On each axle of a 40 kg camera cart, one end of the four wishbone hinge pins needs holding against the outer face of the axle housing. Measured from the axle's centre, the 6 mm pins lie 38 mm to each side and 29 mm up and down, the housing offers M5 threads on the centreline 28 mm up and down, and the floor and deck are 36 mm below and above. At the front, a bumper is also screwed on with two M4 screws, 24 mm to each side and 14 mm down; a hard bump pulls a lower pin outward with 400 N at this end and pushes the upper one inward with 280 N, and we need 80 a year.

All the interfaces lie in one plane, so this is a flat plate: 6061, 6 mm thick, laser-cut to 92 × 72 mm. It fills the height between floor and deck and leaves at least 4 mm of metal round each pin hole.

The pin holes are reamed to 6 mm in a jig, because their spacing sets the wishbones' geometry. A lower pin bears with 400 / (6 × 6) = 11 MPa.

The bump also tries to turn the plate: (400 + 280) × 29 / 56 = 352 N at each M5 screw. With half of the 120 N net pull the lower one takes 412 N, which the clamped joint holds by friction. The bumper's M4 threads are cut straight into the plate. The rear plate has them too and leaves them empty, so there is only one part to stock.

CAD program (CadQuery, mm):

```python
"""Pin plate."""

import cadquery as cq

TUB_H = 72
BUMPER_LOW = (24, -14)
HOUSING_Y = 33.5
PLATE_SCREW_Z = 28
PIN_PLATE_W, PIN_PLATE_T = 92, 6
PIVOT_X = 38
PIVOT_Z = 29
PIN_D = 6
CLEAR = {2.5: 2.9, 3: 3.4, 4: 4.5, 5: 5.5, 6: 6.6, 8: 9, 10: 10.5}
BOTH = (-1, 1)

plate = (
    cq.Workplane("XZ", origin=(0, -HOUSING_Y, 0))
    .rect(PIN_PLATE_W, TUB_H)
    .extrude(PIN_PLATE_T)
    .edges("|Y")
    .fillet(7)
    .faces("<Y")
    .workplane(origin=(0, 0, 0))
    .rarray(2 * PIVOT_X, 2 * PIVOT_Z, 2, 2)
    .hole(PIN_D)
    .pushPoints([(0, t * PLATE_SCREW_Z) for t in BOTH])
    .hole(CLEAR[5])
    .pushPoints([(s * BUMPER_LOW[0], BUMPER_LOW[1]) for s in BOTH])
    .hole(4)  # tapped M4 for the bumper
)

result = plate
```
